A large ASA side panel on a subsea vehicle is screwed on along its top. Its lower edge must be held in and out by hidden ribs, five to a panel, that engage as the panel is lowered straight down.

Datum for each rib: the hull's edge line and the deck's underside; x inboard, z up.
- The panel is 3 mm thick. Its inner face passes x = 2.1 at z = 0 and leans inboard at 12°.
- The aluminium deck fills z = 0 to 10 and ends at x = 7. It may be pierced, but nothing may show below it.
- Foam begins at x = 45.

The panel grows and shrinks lengthwise by a millimetre or two. Waves and hands pull with up to 300 N on each rib. Sea water. 20 ribs a year.

The rib is glued to the panel and ends in a tenon that drops into a hole in the deck, so there's no screw to see or reach.

It is laser cut from 20 mm 5052-H32 and abraded for the glue. The plate's thickness gives the width of the bond. The pad follows the panel's 12° lean from z = 45 to 150, which makes about 2,150 mm², so 300 N is 0.14 MPa on average. But the deck holds the rib at its tip, 96 mm below the pad's middle, so an outward pull also peels the pad: its lower end would see about 0.9 MPa if the panel were stiff. Yet 3 mm of ASA bends and crowds the peel into the pad's lower edge, so the true peak is higher and this sum doesn't prove the bond. Use a toughened structural glue, and once the first panel is screwed on, pull its lower edge outward at each rib with 450 N, half as much again as the need. If the glue starts to lift, the rib needs a wider foot on the panel.

The tenon lies between x = 26 and 43. That leaves a good strip of deck outside the hole and 2 mm to the foam. It stops at z = 1, inside the deck's thickness. Its tip is tapered by 3 mm a side to find the hole.

With 300 N at the tip the tenon bends to under 8 MPa. The deck's hole should be close across the tenon but 2 mm longer at each end, so the panel can move lengthwise.

CAD program (build123d, mm):

```python
"""Flank rib, drawn flat: x runs inboard from the hull's edge line, y is the brief's z, and the plate's thickness, along z, lies lengthwise in the hull."""

from math import cos, radians, sin, tan
from build123d import *

CREASE_LEAN = 12
SKIN = 3
BOND_LINE = 0.06
FLANK_TENON = (26, 43)
CLEAT_T = 20
UP, DOWN, AFT, FORE, PORT, STARBOARD = (Vector(v) for v in ((0, 0, 1), (0, 0, -1), (1, 0, 0), (-1, 0, 0), (0, -1, 0), (0, 1, 0)))


def outline(corners, radius=0):
    """A face through corners (x, y) or (x, y, radius); a radius given for all rounds the others."""
    points, edges, ends = [Vector(c[0], c[1]) for c in corners], [], []
    for k, p in enumerate(points):
        a, b = (points[k - 1] - p).normalized(), (points[(k + 1) % len(points)] - p).normalized()
        r, half = corners[k][2] if len(corners[k]) > 2 else radius, radians(a.get_angle(b)) / 2
        r = r if half < 1.569 else 0
        ends.append((p + a * r / tan(half), p + (a + b).normalized() * r * (1 / sin(half) - 1) if r else p, p + b * r / tan(half)))
    for k, (start, mid, end) in enumerate(ends):
        if (end - start).length > 1e-6:
            edges.append(Edge.make_three_point_arc(start, mid, end))
        if (ends[(k + 1) % len(ends)][0] - end).length > 1e-6:
            edges.append(Edge.make_line(end, ends[(k + 1) % len(ends)][0]))
    face = Face(Wire(edges))
    return face if face.normal_at().Z > 0 else -face


def plate(face, thickness, *openings):
    extrude(face.cut(*openings) if openings else face, thickness, UP)


lean, (outer, inner) = radians(CREASE_LEAN), FLANK_TENON
pad = [(SKIN / cos(lean) - 1 + BOND_LINE + h * tan(lean), h) for h in (150, 45)]
with BuildPart() as part:
    plate(outline([(outer, 5), (outer + 3, 1), (inner - 3, 1), (inner, 5), (inner, 150, 3), *pad, (outer, 25, 5)]), CLEAT_T)

result = part.part
```
